- Rear cheek of a model crane's hook block, which hangs on a 0.6 mm cord. Its weight helps to draw the cord off the winch.
- Datum: the cord's tie point; x across, z up, mm.
- Mates with a front cheek, whose outline will follow this one. The cheeks' inner faces are 3.4 apart.
- The front cheek has three 2.2 studs, at (−5.6, −2.1), (5.6, −2.1) and (0, −9.6), with a grip of 1.3.
- The hook swings on the lowest stud, between the cheeks; its eye is 4.8 across.
- Carries 0.5 N on the hook.
- Black, handled indoors; 10,000 a year.

The block has to be heavy for its size, so the cheek is die-cast in zinc and painted black. It parts at its flat inner face, and the three holes lie along the die's pull.

The outline is drawn round the studs: an arched top 7 mm above the tie point, shoulders about 20 mm across, and sides that run down to a rounded point. The lower hole keeps about 0.95 mm of metal below it. That is ample for 0.5 N and still leaves room for the stud's peened head.

The holes are 2.45 mm, so all three studs enter together despite paint and casting tolerance. At the studs the plate is 1.3 mm thick, to match their grip. Above the tie point it steps down to 1.0 mm on the outside.

The point is long enough for the hook's 4.8 mm eye to show below the cheek's edge only slightly, and the hook swings freely.

CAD program (FreeCAD, mm):

```python
"""Block back."""

import FreeCAD as App
import Part
from FreeCAD import Vector

STUD_HOLE = 2.45
BLOCK_W = 18.6
BLOCK_TOP = 7
BLOCK_PIVOT = -9.6
BLOCK_GAP = 3.4
BLOCK_PLATE = 1.3


def corner_edges(shape, x, z):
    """The edges along Y at the given x and z."""
    return [
        e for e in shape.Edges
        if all(abs(v.X - x) < 1e-4 and abs(v.Z - z) < 1e-4 for v in e.Vertexes)
    ]


def block_cheek():
    """One side of the hook block."""
    x, inner = BLOCK_W / 2, BLOCK_GAP / 2
    left = Vector(-x - 1, inner, 0)
    top = Vector(0, inner, BLOCK_TOP)
    right = Vector(x + 1, inner, 0)
    bottom = Vector(0, inner, BLOCK_PIVOT - 4.2)
    outline = Part.Wire([
        Part.Arc(left, top, right).toShape(),
        Part.LineSegment(right, bottom).toShape(),
        Part.LineSegment(bottom, left).toShape(),
    ])
    plate = Part.Face(outline).extrude(Vector(0, BLOCK_PLATE, 0))
    plate = plate.makeFillet(3, corner_edges(plate, bottom.x, bottom.z))
    plate = plate.makeFillet(
        1.8,
        corner_edges(plate, left.x, left.z) + corner_edges(plate, right.x, right.z),
    )
    recess = Part.makeBox(
        2 * BLOCK_W, 2, BLOCK_TOP + 1,
        Vector(-BLOCK_W, inner + BLOCK_PLATE - 0.3, 0),
    )
    return plate.cut(recess)


BLOCK_STUDS = [(-5.6, -2.1), (5.6, -2.1), (0, BLOCK_PIVOT)]

stud_holes = [
    Part.makeCylinder(STUD_HOLE / 2, 10, Vector(x, -5, z), Vector(0, 1, 0))
    for x, z in BLOCK_STUDS
]

result = block_cheek().cut(Part.makeCompound(stud_holes))
Part.show(result)
```
